Six M12 screws of class 12.9 hold a robot's upper arm to its elbow drive. The screw heads need something between them and the ductile iron arm.

Positions are from the centre of a round recess, 128 mm across, with a flat machined floor:
- Screws stand in two rows, 41 mm to either side of the centre. In each row they are at −28, 0 and 28 mm.
- Heads are 18 mm across. The arm's holes are 13.5 mm.
- Each screw is tightened to about 75 kN, and the joint sees reversing loads.
- Cables pass through the middle of the recess, so it must stay open.
- Each part serves one row: two an arm, 120 a year.

Directly on the iron, a head would bear on 111 mm² (18 mm less the 13.5 mm hole), or 75,000 / 111 = 676 MPa. Through 3 mm of steel the force spreads at about 30° to 21.5 mm across. The area under the plate becomes 220 mm² and the pressure 341 MPa.

One strip for three screws cannot turn while they are tightened, and there are fewer loose pieces to place in the recess. It is 81 x 25 mm with round ends and three 13.5 mm holes. The ends follow the recess and clear its wall by about 2 mm; the middle stays open for the cables.

The plate is laser-cut from C45, which resists the heads' pressure better than mild steel. As rolled it would still be too soft: the heads press on the strip itself with the full 676 MPa, and it would bear only about 620 MPa, its tensile strength. The heads would sink in and the screws lose tension. After cutting and before tumbling, the strip is therefore hardened and tempered to 35–40 HRC, which gives about 1,100 MPa, and is clamped flat while it is tempered. Tumbling takes off the burr, so the strip lies flat. Blackening is thin enough not to settle under the screws.

CAD program (build123d, mm):

```python
"""Elbow washer plate."""

from build123d import *

CLEARANCE = {3: 3.4, 4: 4.5, 5: 5.5, 6: 6.6, 8: 9, 10: 11, 12: 13.5, 16: 17.5}
CUT = Mode.SUBTRACT


def top(z, x=0, y=0):
    return Plane((x, y, z), (1, 0, 0), (0, 0, 1))


CENTRE = [(0, 0)]


def discs(d, spots=CENTRE):
    with BuildSketch() as sketch:
        with Locations(*spots):
            Circle(d / 2)
    return sketch.sketch


def slots(length, wide, spots=CENTRE, angle=0):
    with BuildSketch() as sketch:
        with Locations(*spots):
            SlotOverall(length, wide, rotation=angle)
    return sketch.sketch


def pad(sketch, face, length, mode=Mode.ADD, taper=0, both=False):
    return extrude(face * sketch, length, dir=face.z_dir, taper=taper, both=both, mode=mode)


def pocket(sketch, face, depth):
    return extrude(face * sketch, depth, dir=-face.z_dir, mode=CUT)


J3_ROW, J3_STEP = 41, 28
J3_BOLTS = [(i * J3_ROW, k * J3_STEP) for i in (-1, 1) for k in (-1, 0, 1)]
WASHER_PLATE = 3  # C45, hardened and tempered to 35-40 HRC, as the heads press on it with 676 MPa; clamped flat while it is tempered

with BuildPart() as plate:
    pad(slots(2 * J3_STEP + 25, 25, [(J3_ROW, 0)], 90), top(0), WASHER_PLATE)
    pocket(discs(CLEARANCE[12], J3_BOLTS[3:]), top(WASHER_PLATE), WASHER_PLATE)

result = plate.part
```
